Between a quadcopter's two frame plates, 30 mm apart, this piece closes the space round the front left arm's hinge and stops the arm's swing. Take the hinge axis as datum, x outward and y aft. The arm's sleeve has a radius of 11.8 mm and ends 30 mm out; it points 30° forward of x in flight and straight aft when folded. Aluminium standoffs of 5 mm pass at (15.9, −27.7) and (−16.1, 24.5). The plates' edge runs through (−24.3, −20.1), (−7.0, −20.1) and (17.6, −34.3), and the electronics body ends at x −31.0. Three 3 mm motor wires, one above another about mid-height, cross to the body at y 19; they come down from above with the arm. A careless 20 N push at the motor, 166 mm out, must do no harm. A latch holds the arm in flight, so the stops must stay just clear of it then. Yearly need: 5,000.

The shape is one winding wall of constant height, which suits a moulding in glass-filled nylon drawn along the hinge axis. The wall is 2.2 mm thick at its foot; each face leans 0.6° for release, which leaves 1.6 mm at the top.

A 20 N push at 166 mm becomes about 120 N at the open stop, 27.6 mm along the arm, and 135 N at the folded one. A thin wall would bend, so each stop is a block bored for its standoff. The arm presses on roughly 1.4 mm of nylon with the aluminium post right behind it. The bores taper from both ends and are tightest, 5.1 mm, at mid-height, where the round sleeve touches.

The stop faces lie 12 mm from the arm's axis, 0.2 mm clear of the sleeve before draft, so the latch sets the angle. The wire notch is 15 mm wide at its floor and open at the top, so the arm drops in with its wires attached.

CAD program (CadQuery, mm):

```python
"""Front left housing. The origin is the aircraft's middle, on the lower plate; x runs outward, y aft and z up. The arm's hinge axis stands at (71.2, -112)."""

import math
import cadquery as cq

MOTOR_X = 215
MOTOR_Y = 195
SWEEP = 30  # of each arm from the cross axis
ARM_LENGTH = 166  # fold axis to rotor axis
FRONT = -1
REAR = 1
WALL_DRAFT = 0.6
GAP = 30
WAIST = 40.5
BODY_FRONT = -126
WIRE_Y = 93
WING_SIDE, WING_END, WING_WALL = 20.5, {FRONT: 32, REAR: 25}, 2.2
WING_ROOT, WING_KINK, WING_GROOVE = 46.5, 4, 25
STOP_BOSS, STOP_OFFSET, FOLD_STOP = 8.8, 16.1, 24.5
STOP_FACE, STOP_BORE = 4.1, 5.1  # from the standoff's axis; the bore is narrowest where the arm meets it


def sin(angle):
    return math.sin(math.radians(angle))


def cos(angle):
    return math.cos(math.radians(angle))


def tan(angle):
    return math.tan(math.radians(angle))


PIVOT_X, PIVOT_Y = MOTOR_X - ARM_LENGTH * cos(SWEEP), MOTOR_Y - ARM_LENGTH * sin(SWEEP)


def on_arm(along, ahead, end):
    """A place beside a left arm: along it from its fold axis, and square to it toward the nose."""
    return PIVOT_X + along * cos(SWEEP) + end * ahead * sin(SWEEP), end * (PIVOT_Y + along * sin(SWEEP)) - ahead * cos(SWEEP)


def wing_posts(end):
    """The standoffs that stop a left arm, open and folded."""
    return [on_arm(WING_END[end] - STOP_BOSS / 2, STOP_OFFSET, end), (PIVOT_X - STOP_OFFSET, end * PIVOT_Y + FOLD_STOP)]


def outline(corners):
    """A closed sketch through corners (x, y, radius)."""
    points = [corner[:2] for corner in corners]
    sketch = cq.Sketch().polygon(points + points[:1])
    for x, y, radius in corners:
        if radius:
            sketch = sketch.reset().vertices(cq.NearestToPointSelector((x, y, 0))).fillet(radius)
    return sketch.reset()


def stop_block(end, wall):
    """The corners round the standoff that backs the open arm's stop, from the outer face of the housing to its inner one."""
    tip, root, near = WING_END[end], WING_END[end] - STOP_BOSS, STOP_OFFSET - STOP_FACE
    return [(*on_arm(tip, WING_SIDE, end), 3.5), (*on_arm(tip, near, end), 1.5), (*on_arm(root, near, end), 3), (*on_arm(root, wall, end), 0.6)]


def housing(corners, end):
    """A left arm housing: its wall, the bores for two standoffs, and a notch for the motor wires."""
    part = cq.Workplane("XY").placeSketch(outline(corners)).extrude(GAP, taper=WALL_DRAFT)
    waist, mouth = STOP_BORE / 2, STOP_BORE / 2 + GAP / 2 * tan(WALL_DRAFT)
    for x, y in wing_posts(end):
        for way in (1, -1):
            part = part.cut(cq.Solid.makeCone(waist, mouth, GAP / 2, cq.Vector(x, y, GAP / 2), cq.Vector(0, 0, way)))
    y = end * WIRE_Y
    notch = outline([(y - 7.5, 7, 4), (y + 7.5, 7, 4), (y + 8.5, GAP + 1, 0), (y - 8.5, GAP + 1, 0)])
    return part.cut(cq.Workplane("YZ").workplane(offset=WAIST).placeSketch(notch).extrude(WING_WALL + 1))


def make_front_left_housing():
    inner, room, half = WAIST + 0.2, WAIST + 0.2 + WING_WALL, STOP_BOSS / 2
    (x, y), kink = wing_posts(FRONT)[1], on_arm(WING_KINK, WING_SIDE, FRONT)
    groove = [(*on_arm(WING_GROOVE + along, WING_SIDE - depth, FRONT), 0.5) for along, depth in ((-2, 0), (-1.1, 0.8), (0.3, 0.8), (1.2, 0))]
    return housing([
        (WING_ROOT, kink[1], 1), (*kink, 6), *groove, *stop_block(FRONT, WING_SIDE - WING_WALL), (*on_arm(WING_KINK + 0.6, WING_SIDE - WING_WALL, FRONT), 6),
        (WING_ROOT + 1, kink[1] + WING_WALL, 1), (room, BODY_FRONT + 1, 1), (room, y + 11.8, 0.6), (x - half, y + 3.4, 1), (x - half, y - half, 3), (x + STOP_FACE, y - half, 2),
        (x + STOP_FACE, y + half, 2), (x - 1.9, y + half, 1), (inner, y + 17.5, 0.7), (inner, BODY_FRONT, 2)], FRONT)


result = make_front_left_housing()
```
